When a powered knee support straightens the leg, a 25 mm strap presses on the upper shin with up to 355 N, and this pad has to make that bearable over trousers. Distances run round the strap's outer face from the middle of the calf, first along the side away from the other leg. That face is flat for 14 mm, then bends at 36 mm radius for 70°, runs straight for 6, bends at 122 mm for 36°, runs straight for 6, and crosses the front at 53 mm radius, with the shin's middle at 215 mm. Between strap and pad lies a 0.4 mm cloth, sewn to both; the strap is 1 mm thick. A calf pad, glued to the strap, ends at 36 mm and a buckle begins at 300 mm; the strap is drawn in through the buckle. Sweat, rain and daily use by strangers; 10,000 a year.

The strap alone would cut in, so the pad's work is area. It takes up 204 mm of the strap's outer face and is 102 mm high; as it lies inside the curve, its own length is 188 mm at mid-thickness. Seen from the front, it covers about 95 × 102 mm. If the load spreads evenly, that gives 355 / 9,690 = 0.037 MPa, or 37 kPa.

Under foam alone, it does not spread evenly. Soft foam widens the strap's 25 mm by only about its own 4 mm on each side, so the shin would feel some 355 / (95 × 33) = 0.113 MPa, or 113 kPa, three times as much. So a 2 mm polypropylene sheet, formed to the same curve and 6 mm smaller than the pad all round, lies between cloth and foam. Its curve keeps it stiff along the leg, and round the leg it still bends to other sizes. Over the 93 × 90 mm of foam that it backs, the load comes to 355 / 8,370 = 0.042 MPa, or about 42 kPa. The cloth is sewn to the strap first and then, in that 6 mm margin, to the pad, which shuts the sheet in.

The pad is fabric-faced EVA foam, 4 mm thick. Closed cells take up little sweat or rain, and the facing is kinder than bare foam. The blank is die cut flat, then formed warm to the strap's curve so that it does not buckle when drawn tight.

It runs from 72 to 276 mm. That covers the shin's middle and the outer side of the leg, and stays 24 mm short of the buckle, which needs room for fingers. At the other end it leaves 36 mm of bare strap to the calf pad, which bends freely round the leg. Both pads are fixed to the strap, so that gap stays the same on every leg; on a thin one the strap is drawn in at the buckle, which can use up the 24 mm there. A pad sewn to the strap up to its end would then stop the buckle and leave no room for fingers. So the cloth is sewn to the strap only from 72 to 215 mm; the rest of the pad stays loose and slides under the buckle, whose sides can still be pressed.

The corners are rounded, with 42 mm at the outer end and 12 mm at the buckle's end. The sheet is a part of its own, asked of the cloth's designer: 2 mm thick, from 78 to 270 mm, 90 mm high, with corners of 36 and 6 mm. The model below is the foam alone, and leaves room for the sheet.

CAD program (CadQuery, mm):

```python
"""Shin pad."""

import math
import cadquery as cq

CUFF_FLAT = 14
CALF_OVAL = (36, 122)
WEBBING = 1
CLOTH_T = 0.4
SHEET_T = 2  # polypropylene, between cloth and foam; it spreads the strap's load, and is a part of its own
THIN_FOAM = 4
SHIN_PAD_FROM = 72
SHIN_PAD_TO = 276
SHIN_PAD_H = 102


def polar(radius, angle):
    return radius * math.cos(math.radians(angle)), radius * math.sin(math.radians(angle))


def arc(radius, angle):
    return abs(radius) * math.radians(angle), radius


def oval(rear, side):
    """The course round the leg, from the middle of the calf."""
    rear_turn, side_turn, link = 70, 36, 6
    half = [(CUFF_FLAT, 0), arc(rear, rear_turn), (link, 0), arc(side, side_turn), (link, 0)]
    front_turn = 180 - rear_turn - side_turn
    front = -station(half, girth(half))[0].y / math.sin(math.radians(front_turn))
    return half + [arc(front, 2 * front_turn)] + half[::-1]


def girth(course):
    return sum(length for length, _ in course)


def station(course, run, out=0.0):
    """The point at that run along a course, so far outside it, and the heading there. A negative run goes back from the start, over the course's last stretches."""
    x, y, heading = 0.0, 0.0, -math.pi / 2
    for length, radius in course if run >= 0 else course[::-1]:
        step = math.copysign(min(length, abs(run)), run)
        turn = step / radius if radius else 0
        chord = 2 * radius * math.sin(turn / 2) if radius else step
        x, y, heading, run = x + chord * math.cos(heading + turn / 2), y + chord * math.sin(heading + turn / 2), heading + turn, run - step
    return cq.Vector(x + out * math.sin(heading), y - out * math.cos(heading), 0), cq.Vector(math.cos(heading), math.sin(heading), 0)


def stretches(course, start, end):
    """The straights and arcs between two runs, as (from, to, radius)."""
    out, run = [], -girth(course) if start < 0 else 0
    for length, radius in course * 2:
        a, b = max(run, start), min(run + length, end)
        if b - a > 1e-6:
            out[-1:] = [(out[-1][0], b, 0)] if out and not radius and not out[-1][2] else out[-1:] + [(a, b, radius)]
        run += length
    return out


def on_course(course, run, out=0.0):
    """A frame on a course: X along it, Z out of it, Y along the limb."""
    point, heading = station(course, run, out)
    return cq.Plane(origin=point, xDir=heading, normal=cq.Vector(heading.y, -heading.x, 0))


def corner(run, radius, width, steps=12):
    """A band's round corner as (run, z), from its end to its edge; the radius is negative at the far end."""
    return [(run + radius + polar(radius, a)[0], width / 2 - abs(radius) + polar(abs(radius), a)[1]) for a in (180 - 90 * k / steps for k in range(steps + 1))]


def corner_cutter(course, points, out, reach):
    """What is cut away at a corner, square to the band everywhere."""
    points = [(run + math.copysign(0.04, points[0][0] - points[-1][0]), z + 0.04) for run, z in points]  # so that it crosses the band's edges
    (first, low), (last, high) = points[0], points[-1]
    frame, past = on_course(course, (first + last) / 2, out), first + math.copysign(1, first - last)

    def spot(run, z, level):
        normal = on_course(course, run, out)
        rise = level - (normal.origin - frame.origin).dot(frame.zDir)
        return normal.origin + normal.zDir * (rise / normal.zDir.dot(frame.zDir)) + cq.Vector(0, 0, z)

    rims = []
    for level in (-reach, reach):
        curve = cq.Edge.makeSpline([spot(*point, level) for point in points], parameters=list(range(len(points))))
        outside = ((last, high), (last, high + 1), (past, high + 1), (past, low), (first, low))
        spots = [spot(*point, level) for point in outside]
        lines = [cq.Edge.makeLine(a, b) for a, b in zip(spots, spots[1:])]
        rims.append(cq.Wire.assembleEdges([curve, *lines]))
    return cq.Solid.makeLoft(rims, True)


def band(course, start, end, out, thickness, width, corners=(0, 0)):
    def draw(outline, a, b, radius, d):
        target = station(course, b, d)[0]
        if radius:
            middle = station(course, (a + b) / 2, d)[0]
            return outline.threePointArc((middle.x, middle.y), (target.x, target.y))
        return outline.lineTo(target.x, target.y)

    parts = stretches(course, start, end)
    first, turn = station(course, start, out)[0], station(course, end, out - thickness)[0]
    outline = cq.Workplane("XY", origin=(0, 0, -width / 2)).moveTo(first.x, first.y)
    for a, b, radius in parts:
        outline = draw(outline, a, b, radius, out)
    outline = outline.lineTo(turn.x, turn.y)
    for a, b, radius in parts[::-1]:
        outline = draw(outline, b, a, radius, out - thickness)
    strip = outline.close().extrude(width)

    for run, radius in ((start, corners[0]), (end, -corners[1])):
        if radius:
            cutter = corner_cutter(course, corner(run, radius, width), out - thickness / 2, thickness / 2 + abs(radius) / 8)
            strip = strip.cut(cq.Workplane(obj=cutter)).cut(cq.Workplane(obj=cutter.mirror("XY")))
    return strip


CALF_COURSE = oval(*CALF_OVAL)
SHIN_PAD = (CALF_COURSE, SHIN_PAD_FROM, SHIN_PAD_TO, -WEBBING - CLOTH_T - SHEET_T, THIN_FOAM, SHIN_PAD_H, (42, 12))

result = band(*SHIN_PAD)
```
